Slack cable and hose are hung on hooks at the back of a drilling rig. Each hook is bent from 20 mm round bar and has an upright leg, straight for 173 mm, that must be welded to something. Behind it there is only a removable cover of 3 mm sheet, which can be drilled anywhere and reached from inside with the cover off.

This part joins the two. Ten metres of cable, 0.5 kN, may hang 200 mm out from its face. The hook has to come off when bent, without welding on the cover; 80 a year.

Welded straight onto 3 mm sheet, the bar would soon tear out. A backing plate spreads the load and lets the hook be unscrewed. It is cut from 9.5 mm S235, thick enough to tap M8, so no loose nuts are needed.

The plate is 180 × 165 mm. That height gives the bar's straight leg about 130 mm of contact to weld. Four tapped holes stand 120 × 105 mm apart, 30 mm from every edge and well away from the weld. Screws enter from inside the cover.

The hanging cable tips the plate with 0.5 × 0.2 = 0.1 kNm. Over 105 mm that is 0.95 kN, shared by two screws. The wide spacing is for the thin sheet rather than for the screws. Corners have a 25 mm radius, since people pass close by.

The model, in build123d:

```python
"""Hook plate."""

from build123d import *

T10 = 9.53


def corners(width, depth, x=0, y=0):
    return [(x + a * width / 2, y + b * depth / 2) for a in (-1, 1) for b in (-1, 1)]


def holes(diameter, *places, mode=Mode.SUBTRACT):
    with Locations(*(places or [(0, 0)])):
        Circle(diameter / 2, mode=mode)


def windows(width, height, radius, *places, mode=Mode.SUBTRACT):
    with Locations(*(places or [(0, 0)])):
        RectangleRounded(width, height, radius, mode=mode) if radius else Rectangle(width, height, mode=mode)


def pads(width, height, radius, *places):
    windows(width, height, radius, *places, mode=Mode.ADD)


with BuildPart() as p:
    with BuildSketch(Plane.XZ):
        pads(180, 165, 25)
        holes(8, *corners(120, 105))
    extrude(amount=T10)

result = p.part
```
